A small motor turns the gas valve of a cryopump inside supply helium. Design the pressure housing over it. Heights are from its joint with the base.

- Base: spigot 85.9 mm across, 7 mm high, with a 2 mm O-ring.
- Motor plate: 85.9 mm across, upper face at 18 mm, held by M4 screws on 77 mm: four on the diagonals, and one at the back for earth.
- Motor: 60 mm across, 54 mm tall, standing on the plate; leads leave at its top.
- Eight M6 bolts run through to the flange below, on 98 mm, 15° either side of the diagonals.
- Front connections, seated 53.6 mm from the axis: supply adapter at 33.5 mm (M14 x 1.5, 15 mm long, O-ring 12 x 2); M6 charging plug at 58.5 mm (O-ring 6 x 1); receptacle at 81 mm (flange 21 mm square, body 10 mm, O-ring 10 x 1.5, four M2.5 screws on a 15.1 mm square).
- Pressure: up to 27.6 bar.
- Quantity: 300 a year.

I make the housing as one closed cup, turned from 6061-T6 bar, so the base joint is its only large seal.

The room is 68 mm across, which leaves 4 mm round the motor for gas and leads. Above the motor 14.5 mm stay free for the wiring to the receptacle. The roof is 6 mm thick: at 27.6 bar it sees 0.75 × 2.76 × (34/6)² = 66 MPa, against a yield of about 275.

The outside is 110 mm, because the bolts pass through the wall. That wall also has room for the supply adapter's port, tapped 17.5 mm deep.

One 86 mm bore, 18 mm deep, centres both the base's spigot and the motor plate, so motor and valve share an axis. The plate screws to the ledge at its end. A 0.8 mm chamfer at the mouth leads the O-ring in.

All three connections sit on one milled flat. Cut 1.4 mm deep, it is 24.7 mm wide, enough for the 21 mm receptacle flange, and it lies between two bolts.

CAD program (build123d, mm):

```python
"""Motor housing."""

from math import cos, radians, sin, sqrt, tan
from build123d import *

HEAD_D, BASE_Z, BASE_H, HOUSING_H = 110, 360, 44.5, 92.5
BOLT_PCD = 98
BOLT_HOLE = 6.6
FLAT_Y = 53.6
FLAT_FROM = 21
SUPPLY_Z = 438
PLUG_Z = 463
SOCKET_Z = 485.5
SOCKET_PITCH = 15.1
SOCKET_HOLE = 10
STUB_THREAD = 14
STUB_PITCH = 1.5
STUB_DEPTH = 17.5
STUB_FLOOR = 21
STUB_MOUTH = 15.8
PLUG_THREAD, PLUG_PITCH, PLUG_DEPTH, SOCKET_DEPTH, MOUNT_DEPTH = 6, 1, 13, 8, 10  # tapped holes
STUB_GLAND = (15, 2.6)
PLUG_GLAND = (8.6, 0.8)
SOCKET_GLAND = (14, 1.15)
SPIGOT_D = 86
LEDGE_H = 18
ROOM_D = 68
ROOF_T = 6
MOUNT_PCD = 77
HOUSING_Z = BASE_Z + BASE_H


def polar(r, angle):
    return r * cos(radians(angle)), r * sin(radians(angle))


def circle_of(pcd, count, start=0):
    return [polar(pcd / 2, start + 360 * k / count) for k in range(count)]


CENTRE = [(0, 0)]
BOLTS = [polar(BOLT_PCD / 2, corner + side) for corner in (45, 135, 225, 315) for side in (-15, 15)]
MOUNT_HOLES = circle_of(MOUNT_PCD, 4, 45)
EARTH_HOLE = (0, MOUNT_PCD / 2)
SOCKET_HOLES = circle_of(SOCKET_PITCH * sqrt(2), 4, 45)


def steps(z, *rows):
    """Corners (diameter, z) of a turned outline that starts at z. A row: diameter, z of its end, chamfer at its start, at its end."""
    corners = []
    for d, end, *chamfers in rows:
        first, last = chamfers or (0, 0)
        corners += [(d - 2 * first, z)] * bool(first) + [(d, z + abs(first)), (d, end - abs(last))] + [(d - 2 * last, end)] * bool(last)
        z = end
    return corners


HOUSING = {"outside": steps(0, (HEAD_D, HOUSING_H, 0.4, 0.4)), "inside": steps(0, (SPIGOT_D, LEDGE_H, -0.8, 0), (ROOM_D, HOUSING_H - ROOF_T), (0, HOUSING_H))}
DOWN = (Align.CENTER, Align.CENTER, Align.MAX)


def turned(outside, inside, grooves=(), recesses=()):
    with BuildPart() as piece:
        with BuildSketch(Plane.XZ):
            Polygon(*[(d / 2, z) for d, z in outside + inside[::-1]], align=None)
            for cuts, side in ((grooves, Align.MIN), (recesses, Align.MAX)):
                for d, z, width in cuts:
                    with Locations((d / 2, z)):
                        Rectangle(d / 2, width, align=(side, Align.CENTER), mode=Mode.SUBTRACT)
        revolve(axis=Axis.Z)
    return piece.part


def holes(plane, places, d, depth):
    """Holes into the piece in hand, from a plane that looks out of it."""
    with Locations(*[plane.location * Pos(*place) for place in places]):
        Cylinder(d / 2, depth, align=DOWN, mode=Mode.SUBTRACT)


def level(z):
    return Plane.XY.offset(z)


def front(y, z):
    return Plane((0, -y, z), (1, 0, 0), (0, -1, 0))


def helium_port(z):
    for d, deep in (STUB_GLAND, (STUB_THREAD, STUB_DEPTH), (STUB_THREAD - STUB_PITCH, STUB_FLOOR)):
        holes(front(FLAT_Y, z), CENTRE, d, deep)
    with Locations(front(FLAT_Y, z)):  # leads the O-ring in
        Cone(0, STUB_MOUTH / 2, STUB_MOUTH / 2 / tan(radians(30)), align=DOWN, mode=Mode.SUBTRACT)


wall = FLAT_Y - ROOM_D / 2 + 2
with BuildPart() as housing:
    add(turned(**HOUSING))
    with BuildSketch(front(FLAT_Y, FLAT_FROM)):
        Rectangle(HEAD_D, HOUSING_H, align=(Align.CENTER, Align.MIN))
    extrude(amount=HEAD_D / 2 - FLAT_Y, mode=Mode.SUBTRACT)
    holes(level(HOUSING_H), BOLTS, BOLT_HOLE, HOUSING_H)
    holes(level(LEDGE_H + MOUNT_DEPTH), MOUNT_HOLES + [EARTH_HOLE], 4, MOUNT_DEPTH)
    helium_port(SUPPLY_Z - HOUSING_Z)
    for d, deep in (PLUG_GLAND, (PLUG_THREAD, PLUG_DEPTH), (PLUG_THREAD - PLUG_PITCH, wall)):
        holes(front(FLAT_Y, PLUG_Z - HOUSING_Z), CENTRE, d, deep)
    for d, deep in (SOCKET_GLAND, (SOCKET_HOLE, wall)):
        holes(front(FLAT_Y, SOCKET_Z - HOUSING_Z), CENTRE, d, deep)
    holes(front(FLAT_Y, SOCKET_Z - HOUSING_Z), SOCKET_HOLES, 2.5, SOCKET_DEPTH)

result = housing.part
```
